- This moving closure shuts a bellows-sealed vacuum valve; 3,000 a year. Stroke 16 mm, 10,000 cycles.
- Heights are from the seat plane, valve shut. The seat is flat from 22.7 to 32.4 mm diameter and is the metal stop. Carry a 23.4 × 3.53 mm FKM O-ring, squeezed 20 to 28%, which must not drop out or trap gas.
- Bellows: 316L, 35.5 × 22 mm, 0.12 mm sheet, joined gas-tight by its outer rim at 6 mm.
- Inside the bellows, in greased air: a 14 × 4 mm thrust bearing stands at 6 mm. A screw's 13.8 mm foot turns above it, under a bush threaded M15 × 1 down to 18 mm, its head at 26 mm.
- A fixed skirt, 21 × 18.8 mm, has two 5 mm slots from 23 to 43 mm to stop rotation.
- The bearing presses with up to 2,450 N.
- It lifts out through a 39.2 mm bore.
- Vacuum side: 1e-8 mbar, no grease, 150 °C bake.

One side of this part is in clean vacuum and the other in greased air, so it is a single piece with a blind stem and no joint of its own between them. It is turned from 316L, the bellows' own alloy, and the keys are milled.

- **O-ring groove:** a dovetail 2.8 mm deep gives (3.53 − 2.8) / 3.53 = 21% squeeze at the metal stop. Its rounded lips stand about 3.3 mm apart, less than the cord, so they hold the ring. A 1 mm hole vents each undercut corner.
- **Disc:** 35.5 mm across and 6 mm thick, which leaves 3.2 mm behind the groove.
- **Weld lip:** 0.5 mm thick and 1 mm wide, so that it melts along with the thin bellows sheet.
- **Stem:** 17.5 mm outside, to run inside the skirt. The 14.1 mm bore takes the bearing, and the M15 × 1 thread above is 9 mm deep.
- **Keys:** two, 4.8 mm wide and 3 mm high, in the slots over the whole stroke. Their roots have 1 mm radii.

The part in FreeCAD (millimetres):

```python
"""Poppet."""

import math

import FreeCAD as App
import Part
from FreeCAD import Vector

EDGE = 0.3  # broken edges
FLOOR_Z = 31
SEAT_H = 9
LIP_T, LIP_W = 0.5, 1  # weld lips
BELLOWS_D = 35.5
STROKE = 16
POPPET_T = 6
SEAL_ID, SEAL_CORD = 23.4, 3.53  # seat seal, squeezed 21% when the poppet meets the seat
DOVETAIL_W, DOVETAIL_MOUTH, DOVETAIL_H = 5.5, 3, 2.8
MOUTH_R, DOVETAIL_R, BLEED_D, BLEED_H = 0.25, 0.6, 1, 2.4  # rounded lips and corners; a hole vents each corner
STEM_D, KEY_W, KEY_H, KEY_R = 17.5, 5, 3, 1  # the poppet's hollow stem; two keys on it slide in the nut's skirt
THRUST_D = 14
BUSH_D = 15
BUSH_PITCH = 1
BUSH_THREAD = 7
RUN_PLAY = 0.1
KEY_PLAY = 0.2
SKIRT_D = 21
SKIRT_GAP = 1
SEAT_Z = FLOOR_Z + SEAT_H
THRUST_Z = SEAT_Z + POPPET_T
NUT_Z = THRUST_Z + STROKE + SKIRT_GAP
BUSH_Z = NUT_Z + KEY_H  # under its head
POPPET_H, STEM_BORE, STEM_THREAD = BUSH_Z - SEAT_Z, THRUST_D + RUN_PLAY, BUSH_THREAD + 2 * BUSH_PITCH
SEAL_D = SEAL_ID + SEAL_CORD
BLEEDS = [Vector((DOVETAIL_W + SEAL_D) / 2, 0, 0), Vector((DOVETAIL_W - SEAL_D) / 2, 0, 0)]
UP = Vector(0, 0, 1)


def half_section(*corners):
    """A face to revolve about z, from (diameter, z) corners; a third number rounds the corner."""
    points = [Vector(corner[0] / 2, 0, corner[1]) for corner in corners]
    bends = []
    for i, corner in enumerate(corners):
        p = points[i]
        if len(corner) == 2:
            bends.append((p,))
            continue
        radius = corner[2]
        back = (points[i - 1] - p).normalize()
        ahead = (points[(i + 1) % len(points)] - p).normalize()
        half = back.getAngle(ahead) / 2
        reach = radius / math.tan(half)
        middle = p + (back + ahead).normalize() * (radius / math.sin(half) - radius)
        bends.append((p + back * reach, middle, p + ahead * reach))
    edges = []
    for bend, following in zip(bends, bends[1:] + bends[:1]):
        if len(bend) == 3:
            edges.append(Part.Arc(*bend).toShape())
        edges.append(Part.LineSegment(bend[-1], following[0]).toShape())
    return Part.Face(Part.Wire(edges))


def dovetail():
    """Corners of the seal's groove, from the inside out."""
    return [(SEAL_D - DOVETAIL_MOUTH, 0, MOUTH_R), (SEAL_D - DOVETAIL_W, DOVETAIL_H, DOVETAIL_R),
            (SEAL_D + DOVETAIL_W, DOVETAIL_H, DOVETAIL_R), (SEAL_D + DOVETAIL_MOUTH, 0, MOUTH_R)]


def poppet_blank():
    keys, lip, thread = POPPET_H - KEY_H, POPPET_T - LIP_T, POPPET_H - STEM_THREAD
    section = half_section((0, 0), *dovetail(), (BELLOWS_D - 2 * EDGE, 0), (BELLOWS_D, EDGE),
                           (BELLOWS_D, lip - LIP_W), (BELLOWS_D - 2 * LIP_W, lip - LIP_W),
                           (BELLOWS_D - 2 * LIP_W, lip), (BELLOWS_D, lip), (BELLOWS_D, POPPET_T),
                           (STEM_D, POPPET_T), (STEM_D, keys), (SKIRT_D, keys), (SKIRT_D, POPPET_H - EDGE),
                           (SKIRT_D - 2 * EDGE, POPPET_H), (BUSH_D, POPPET_H), (BUSH_D, thread),
                           (STEM_BORE, thread), (STEM_BORE, POPPET_T), (0, POPPET_T))
    return section.revolve(Vector(0, 0, 0), UP, 360)


def key_gap():
    """The space between the keys on the +y side of the stem."""
    stem, side, z = STEM_D / 2, (KEY_W - KEY_PLAY) / 2, POPPET_H - KEY_H
    y = side + KEY_R
    x = math.sqrt((stem + KEY_R) ** 2 - y ** 2)
    centre, foot = Vector(x, y, 0), Vector(x, side, 0)
    root = centre * (stem / (stem + KEY_R))
    middle = centre + (root + foot - centre * 2).normalize() * KEY_R
    right = [Vector(p.x, p.y, z) for p in (root, middle, foot)]
    left = [Vector(-p.x, p.y, z) for p in (foot, middle, root)]
    outside = [right[-1], Vector(SKIRT_D, side, z), Vector(SKIRT_D, SKIRT_D, z),
               Vector(-SKIRT_D, SKIRT_D, z), Vector(-SKIRT_D, side, z), left[0]]
    edges = [Part.Arc(*right).toShape()]
    edges += [Part.LineSegment(a, b).toShape() for a, b in zip(outside, outside[1:])]
    edges += [Part.Arc(*left).toShape(), Part.Arc(left[-1], Vector(0, stem, z), right[0]).toShape()]
    return Part.Face(Part.Wire(edges)).extrude(UP * KEY_H)


gap = key_gap()
part = poppet_blank().cut(gap).cut(gap.rotated(Vector(0, 0, 0), UP, 180))
for bleed in BLEEDS:
    part = part.cut(Part.makeCylinder(BLEED_D / 2, BLEED_H, bleed))

result = part.removeSplitter()
Part.show(result)
```
